- Sets how far a bearing bush enters a gear case, and so the preload of a taper bearing pair.
- Lies between the bush's 74 mm flange and the floor of a 75 mm recess.
- The bush's body, 55.98 mm across, passes through it with its O-ring on, which stands out to about 56.8 mm.
- Four M4 screws on a 65 mm circle, at 45° to the main axes, clamp the flange. They stand still while the bush is turned up to 30° for setting.
- Nominal gap 0.46 mm; the fitter picks the final thickness.
- Outside the oil seal, in damp workshop air.
- 2400 a year, in several thicknesses.

Thickness is the working size, so I take it from rolled shim stock and machine neither face. The nominal ring is 0.46 mm. A thinner one lets the bush in further and raises the preload. One laser outline serves every thickness of the set, with no tool to pay for. The laser leaves a burr, which would add to the thickness and could cut the O-ring as it squeezes through the bore, so all edges must be deburred on both faces.

The ring is 74 mm outside, like the flange, so the clamp force is spread over the whole seat. Its 56.5 mm bore clears the bush by about a quarter of a millimetre all round. The screws do not move when the bush is turned, so four plain 4.5 mm holes are enough, and they leave 2 mm of metal toward the bore. Stainless 304 needs no coating, which would add to the thickness.

CAD program (build123d, mm):

```python
"""Bush shim."""

from collections import namedtuple
from math import acos, atan2, cos, degrees, dist, radians, sin, tan
from build123d import *

def polar(radius, angle, about=(0, 0)):
    return about[0] + radius * cos(radians(angle)), about[1] + radius * sin(radians(angle))


def bolt_circle(diameter, count, first=0, about=(0, 0)):
    return [polar(diameter / 2, first + 360 * k / count, about) for k in range(count)]


def heading(a, b):
    return degrees(atan2(b[1] - a[1], b[0] - a[0]))


LEAD_IN = 0.5
TAP_DRILL = {3: 2.5, 4: 3.3, 5: 4.2, 6: 5, 8: 6.8, 10: 8.5, 12: 10.2, 16: 14}
CLEAR = {3: 3.4, 4: 4.5, 5: 5.5, 6: 6.6, 8: 9, 10: 11, 12: 13.5, 16: 18}
MARK_WIDTH, MARK_DEPTH = 1.6, 1.2  # for engraved marks; this ring has none
BUSH_SEAT = 56
BUSH_FLANGE = (74, 3)
BUSH_PCD = 65
BUSH_SHIM = 0.46
BUSH_SCREWS = bolt_circle(BUSH_PCD, 4, 45)
TICK = 0.3
Bore = namedtuple("Bore", "mouth way steps cored lead", defaults=(0, LEAD_IN))  # steps: (diameter, depth), widest first
Mark = namedtuple("Mark", "start end way depth", defaults=(MARK_DEPTH,))


def outline(circles, inset=0):
    """The face inside a row of circles joined by tangents."""
    ring = [((x, y), r - inset) for x, y, r in circles]
    if len(ring) == 1:
        return Face(Wire.make_circle(ring[0][1], Plane(origin=ring[0][0])))
    pairs = list(zip(ring, ring[1:] + ring[:1]))
    normals = [heading(a, b) - degrees(acos((r - s) / dist(a, b))) for (a, r), (b, s) in pairs]
    edges = []
    for k, ((a, r), (b, s)) in enumerate(pairs):
        before, after = normals[k - 1], normals[k]
        turn = (after - before) % 360 if r > 0 else -((before - after) % 360)
        if r:
            edges.append(Edge.make_three_point_arc(polar(r, before, a), polar(r, before + turn / 2, a), polar(r, after, a)))
        edges.append(Edge.make_line(polar(r, after, a), polar(s, after, b)))
    return Face(Wire(edges))


def prism(circles, start, end, inset=0, on=Plane.XY, mode=Mode.ADD):
    extrude(on.offset(start) * outline(circles, inset), end - start, dir=on.z_dir, mode=mode)


def step_leads(bore):
    """The lead-in of each step; narrow ledges and shallow reliefs have none."""
    return [bore.lead * (not z or (wider - d > 4 * bore.lead and depth - z > 4)) for (wider, z), (d, depth) in zip([(0, 0), *bore.steps], bore.steps)]


def hole_section(cut):
    if isinstance(cut, Bore):
        points, z = [(0, -0.01)], 0
        for (d, depth), lead in zip(cut.steps, step_leads(cut)):
            points += [(d / 2 + lead, z or -0.01)] + [(d / 2, z + lead)] * bool(lead) + [(d / 2, depth)]
            z = depth
        return points + [(0, z)]
    r = TAP_DRILL[cut.d] / 2 if cut.thread else cut.d / 2
    mouth = [(cut.sink[0] / 2, 0), (cut.sink[0] / 2, cut.sink[1]), (cut.d / 2, cut.sink[1])] if cut.sink else [(cut.d / 2, 0)]
    return [(0, 0), *mouth, *[(cut.d / 2, cut.thread), (r, cut.thread)] * bool(cut.thread), (r, cut.depth), (0, cut.depth + r * tan(radians(31)))]


def machined(cuts):
    """Bores, holes and sync marks, from a piece's table."""
    for cut in cuts.values():
        if isinstance(cut, Mark):
            ends = [(x, 0, MARK_WIDTH / 2) for x in (0, dist(cut.start, cut.end))]
            prism(ends, -1, cut.depth, on=Plane(cut.start, x_dir=Vector(cut.end) - Vector(cut.start), z_dir=cut.way), mode=Mode.SUBTRACT)
            continue
        tool = Solid.revolve(Face(Wire.make_polygon([(r, 0, z) for r, z in hole_section(cut)])), 360, Axis.Z)
        add([Plane(mouth, z_dir=cut.way).location * tool for mouth in ([cut.mouth] if isinstance(cut, Bore) else cut.mouths)], mode=Mode.SUBTRACT)


Sheet = namedtuple("Sheet", "outline thick holes windows ticks", defaults=((), ()))


def sized(points, d):
    return [(x, y, d) for x, y in points]


BUSH_SHIM_RING = Sheet([(0, 0, BUSH_FLANGE[0] / 2)], BUSH_SHIM, sized(BUSH_SCREWS, CLEAR[4]) + [(0, 0, BUSH_SEAT + 0.5)])
sheet = BUSH_SHIM_RING
cuts = None

with BuildPart() as piece:
    prism(sheet.outline, 0, sheet.thick)
    for opening in [*sheet.windows, *([(x, y, d / 2)] for x, y, d in sheet.holes)]:
        prism(opening, 0, sheet.thick, mode=Mode.SUBTRACT)
    for ends in sheet.ticks:
        prism(sized(ends, TICK / 2), sheet.thick - TICK, sheet.thick, mode=Mode.SUBTRACT)
    machined(cuts or {})

result = piece.part
```
